This small stud carries the motion of a cutter's thumb lever down into the frame. It is fixed for good in a 2.5 mm hole in the lever's tail, which is 1.5 mm sheet with its underside 2.3 mm above the frame's top face (z = 0).

Below, it pushes a release lever that lies between z = -0.1 and z = -1.6, with about 10 N, or some 80 N when the pawl behind it is under load. Deeper still, it runs in a curved slot 3.9 mm wide, whose ends stop the thumb lever. The slot goes through to the frame's back at z = -5.6, and nothing may stick out there. The top is under the user's thumb, so no sharp edges. It sees rain and dust. 10,000 a year.

The stud has to reach past the release lever and still meet the slot's ends, so its body runs down to z = -4.5. The slot's walls start at z = -1.7 and the foot's rounding takes the last 0.4 mm, so that gives 2.4 mm of contact in the slot, and the foot stays 1.1 mm inside the frame's back. At 3.4 mm across, it has 0.25 mm of freedom on each side of the slot.

A shoulder seats against the underside of the lever's tail. A 2.4 mm tail passes through the hole and is spun into a dome 5 mm across and 1.2 mm high, smooth under the thumb.

Spinning needs a soft tail, so the piece is cold-headed from 23MnB4 and left unhardened; 80 N doesn't call for more. Nickel plating protects it. The foot's edge is rounded to enter the slot easily.

The model, in FreeCAD:

```python
"""Latch stud."""

import math

import FreeCAD as App
import Part
from FreeCAD import Vector

SHEET = 1.5
RUN = 0.1
JOGGLE_RISE = 2.2
LEVER_PLAY = 0.1
STUD_DOME = (5, 1.2)
STUD, STUD_END = (3.5, 2.5), -4.5  # body and tail, each made smaller by RUN; the foot's end, in the frame's slot


def outline(corners):
    """A face from corners with their radii."""
    points = [Vector(x, 0, z) for x, z, _ in corners]
    edges, start = [], points[0]  # the first corner is sharp
    for i in range(1, len(points)):
        point, radius = points[i], corners[i][2]
        if radius:
            back = (points[i - 1] - point).normalize()
            ahead = (points[(i + 1) % len(points)] - point).normalize()
            half = back.getAngle(ahead) / 2
            trim = radius / math.tan(half)
            middle = point + (back + ahead).normalize() * (radius / math.sin(half) - radius)
            first, last = point + back * trim, point + ahead * trim
            edges.append(Part.LineSegment(start, first).toShape())
            edges.append(Part.Arc(first, middle, last).toShape())
            start = last
        else:
            edges.append(Part.LineSegment(start, point).toShape())
            start = point
    edges.append(Part.LineSegment(start, points[0]).toShape())
    return Part.Face(Part.Wire(edges))


def dome(d, high, z):
    """The corners of a rivet's head, from its rim to the axis."""
    return [(d / 2, z, 0), (d / 2, z + 0.6 * high, high / 2), (d / 5, z + high, d), (0, z + high, 0)]


def stud_section():
    """From its foot up: the body, its shoulder, the tail through the thumb lever."""
    (body, tail), under = ((d - RUN) / 2 for d in STUD), LEVER_PLAY + JOGGLE_RISE
    return [(0, STUD_END, 0), (body, STUD_END, 0.4), (body, under, 0), (tail, under, 0), (tail, under + SHEET, 0)]


corners = [*stud_section(), *dome(*STUD_DOME, LEVER_PLAY + JOGGLE_RISE + SHEET)]

result = outline(corners).revolve(Vector(0, 0, 0), Vector(0, 0, 1), 360)
Part.show(result)
```
